- Purpose: a hooking point on the side wall of a tilting frame in a dental mill, for the end of a light spring with wire up to 1.2 mm. The machine leaves the factory without a spring, so the post sees only handling loads.
- Fixing point: an M4 thread, 11 mm deep, in an aluminium wall. Datum is the wall's outer face.
- Room: a fixed support stands 10 mm from that face, and the frame swings past it. Keep 2 mm clear.
- The post may be up to 10 mm across.
- Dry, dusty air at up to 40 °C.
- 1,000 a year.

A small round part with a thread is a bar lathe job. Free-cutting steel suits it, and blackening is enough protection in dry air.

- The head is 7 mm across and 7 mm high. That leaves 3 mm to the support as the frame swings.
- A 1.6 mm cross hole, 4.5 mm above the wall, takes the hook of a 1.2 mm wire. Through the full head the hole would be 7 mm long. It leaves the wire 0.4 mm of play, so a hook would have to be at least 31 mm wide inside to pass. The head therefore has two flats 2.5 mm apart, square to the hole, from 3 mm above the wall to the top. The hole is then 2.5 mm long and takes hooks from 5 mm inside. The hook goes round the side of the head, along the wall; over the top it would strike the support.
- The M4 stud is 7 mm long and stays clear of the bottom of the 11 mm thread.
- Under the head the stud is relieved to 3 mm over 1.5 mm. The thread can run out there, and the head seats flat on the wall.
- The head's edge and the stud's tip have 0.5 mm chamfers.

CAD program (FreeCAD, mm):

```python
"""Spring post."""

import FreeCAD as App
import Part
from FreeCAD import Vector

POST_D = 7
POST_L = 7
POST_STUD = 7
POST_EYE = 1.6
POST_EYE_Z = 4.5
POST_FLATS, POST_FLATS_Z = 2.5, 3  # across the flats, which shorten the eye so that a hook can enter; their foot
POST_RELIEF_D, POST_RELIEF_W = 3, 1.5
LEAD = 0.5  # chamfer on the head's edge and the stud's tip


def turned(profile):
    """A body of revolution about z from its (diameter, z) corners."""
    points = [Vector(d / 2, 0, z) for d, z in profile]
    face = Part.Face(Part.makePolygon(points + points[:1]))
    return face.revolve(Vector(0, 0, 0), Vector(0, 0, 1), 360)


post = turned([(0, POST_L), (POST_D - 2 * LEAD, POST_L), (POST_D, POST_L - LEAD), (POST_D, 0), (POST_RELIEF_D, 0),
               (POST_RELIEF_D, -POST_RELIEF_W), (4, -POST_RELIEF_W), (4, LEAD - POST_STUD), (4 - 2 * LEAD, -POST_STUD), (0, -POST_STUD)])
eye = Part.makeCylinder(POST_EYE / 2, 2 * POST_D, Vector(-POST_D, 0, POST_EYE_Z), Vector(1, 0, 0))

for x in (POST_FLATS / 2, -POST_FLATS / 2 - POST_D):
    post = post.cut(Part.makeBox(POST_D, 2 * POST_D, POST_L, Vector(x, -POST_D, POST_FLATS_Z)))

result = post.cut(eye)
Part.show(result)
```
